One phase of a 20-step motor needs an outer shell that closes the magnetic path round its coil and forms five of its ten poles. Measure from the outside of its floor, with angles from the terminals. The rotor is a ten-pole magnet of Ø7.6. The coil former is Ø13.8 and 4 mm high, with a Ø9.6 bore; at the floor its edges are chamfered, 0.3 mm in the bore and 0.25 mm outside. A flat yoke, Ø13.96 and 0.5 mm thick, closes the open end and brings the other five poles.

A second shell of the same make butts rim to rim, turned over about the terminal line, and its poles must then stand 18° on. At the rim, a terminal block 4.6 mm wide and 1.1 mm deep passes out with the wire ends; opposite, a yoke tab 1.9 mm wide reaches 7.4 mm from the axis. Pegs of Ø1.4, 5.7 mm from the axis and midway between the poles, locate the floor of one shell; in the other the five arms of a centring plate do, 1.4 mm wide and rounded about the same points. 60,000 a year, Ø16 at most.

Low-carbon steel carries the flux, and its zinc protects the outside. At 60,000 a year the cup is drawn from 0.5 mm sheet and trimmed; only then is the floor pierced and are the claws bent in, so drawing cannot distort them.

The can is Ø15 outside and 5 mm high, which holds floor, coil former and yoke exactly. Five claws stand round a Ø8 bore, 0.2 mm from the magnet. They taper from 3 to 0.9 mm to leave room for the yoke's claws between them, and at 3.8 mm high they end 0.7 mm short of the yoke.

The claws stand 9° off the terminal line. Turned over, that becomes -9°, which gives the 18° with one tool. Five floor notches, 1.44 mm wide, take the pegs or the arms. The rim has a notch of 4.7 × 1.7 mm for terminals and wires, and a window of 2.8 × 0.85 mm for the tab.

The part in FreeCAD (millimetres):

```python
"""Stator can."""

import math

import FreeCAD as App
import Part
from FreeCAD import Vector

MOTOR_D = 15
CAN_H = 5
YOKE_T = 0.5
CAN_CORNER_R = 0.4
WINDOW_W, WINDOW_DEPTH = 2.8, 0.85
TERMINAL_W = 4.6
TERMINAL_T = 1.1
TERMINAL_NOTCH_W, TERMINAL_NOTCH_DEPTH = TERMINAL_W + 0.1, TERMINAL_T + 0.6  # the coil's ends pass under the block, in the extra depth
STATOR_BORE_D = 8
CLAWS = 5
STEP_ANGLE = 360 / (4 * CLAWS)
CLAW_ROOT_W, CLAW_TIP_W, CLAW_H = 3, 0.9, 3.8
CLAW_BEND_R = 0.4
CLAW_RELIEF_D = 10.6
CAN_CLAW_ANGLE = STEP_ANGLE / 2  # turned over, the rear phase stands one step off the front one
PILOT_PLAY = 0.04
KEY_D, KEY_R = 1.4, 5.7  # a notch between each two claws of the can's floor takes a peg or an arm
KEY_ANGLES = [CAN_CLAW_ANGLE + (k + 0.5) * 360 / CLAWS for k in range(CLAWS)]
ORIGIN, Z_AXIS = Vector(0, 0, 0), Vector(0, 0, 1)


def claw():
    """One tapered pole claw on +x, bent up from the edge of the relief hole."""
    knee_h = YOKE_T + CLAW_BEND_R
    y = -CLAW_ROOT_W / 2
    x_in = STATOR_BORE_D / 2
    x_out = CLAW_RELIEF_D / 2 + 0.2
    x_bend = x_in + knee_h
    c45 = math.cos(math.radians(45))

    def bend(r):
        return Part.Arc(Vector(x_bend, y, knee_h - r),
                        Vector(x_bend - r * c45, y, knee_h - r * c45),
                        Vector(x_bend - r, y, knee_h)).toShape()

    side = Part.Wire([
        Part.makeLine(Vector(x_out, y, 0), Vector(x_bend, y, 0)),
        bend(knee_h),
        Part.makeLine(Vector(x_in, y, knee_h), Vector(x_in, y, CLAW_H)),
        Part.makeLine(Vector(x_in, y, CLAW_H), Vector(x_in + YOKE_T, y, CLAW_H)),
        Part.makeLine(Vector(x_in + YOKE_T, y, CLAW_H), Vector(x_in + YOKE_T, y, knee_h)),
        bend(CLAW_BEND_R),
        Part.makeLine(Vector(x_bend, y, YOKE_T), Vector(x_out, y, YOKE_T)),
        Part.makeLine(Vector(x_out, y, YOKE_T), Vector(x_out, y, 0)),
    ])
    pole = Part.Face(side).extrude(Vector(0, CLAW_ROOT_W, 0))

    front = Part.makePolygon([Vector(0, *p) for p in [
        (-CLAW_ROOT_W / 2, 0), (CLAW_ROOT_W / 2, 0), (CLAW_ROOT_W / 2, knee_h), (CLAW_TIP_W / 2, CLAW_H),
        (-CLAW_TIP_W / 2, CLAW_H), (-CLAW_ROOT_W / 2, knee_h), (-CLAW_ROOT_W / 2, 0)]])
    return pole.common(Part.Face(front).extrude(Vector(MOTOR_D / 2, 0, 0)))


def cup(height):
    """The can as drawn, before its claws and notches."""
    outer = Part.makeCylinder(MOTOR_D / 2, height)
    outer = outer.makeFillet(CAN_CORNER_R + YOKE_T, [e for e in outer.Edges if e.CenterOfMass.z < 0.01])
    inner = Part.makeCylinder(MOTOR_D / 2 - YOKE_T, height, Vector(0, 0, YOKE_T))
    inner = inner.makeFillet(CAN_CORNER_R, [e for e in inner.Edges if e.CenterOfMass.z < YOKE_T + 0.01])
    return outer.cut(inner)


def key_notch():
    """The cutter of one key notch, from the axis out along +x."""
    r = (KEY_D + PILOT_PLAY) / 2
    outline = Part.Wire([
        Part.makeLine(Vector(0, -r, 0), Vector(KEY_R, -r, 0)),
        Part.Arc(Vector(KEY_R, -r, 0), Vector(KEY_R + r, 0, 0), Vector(KEY_R, r, 0)).toShape(),
        Part.makeLine(Vector(KEY_R, r, 0), Vector(0, r, 0)),
        Part.makeLine(Vector(0, r, 0), Vector(0, -r, 0)),
    ])
    return Part.Face(outline).extrude(Vector(0, 0, YOKE_T))


RIM_NOTCHES = [(0, TERMINAL_NOTCH_W, TERMINAL_NOTCH_DEPTH), (180, WINDOW_W, WINDOW_DEPTH)]

can, pole = cup(CAN_H), claw()

# the opening between the claws, with its key notches
opening = Part.makeCylinder(CLAW_RELIEF_D / 2, YOKE_T)
notch = key_notch()
opening = opening.multiFuse([notch.rotated(ORIGIN, Z_AXIS, angle) for angle in KEY_ANGLES]).removeSplitter()
can = can.cut(opening)

for angle, width, depth in RIM_NOTCHES:
    box = Part.makeBox(MOTOR_D, width, depth, Vector(0, -width / 2, CAN_H - depth))
    can = can.cut(box.rotated(ORIGIN, Z_AXIS, angle))

can = can.multiFuse([pole.rotated(ORIGIN, Z_AXIS, CAN_CLAW_ANGLE + k * 360 / CLAWS) for k in range(CLAWS)])

result = can.removeSplitter()
Part.show(result)
```
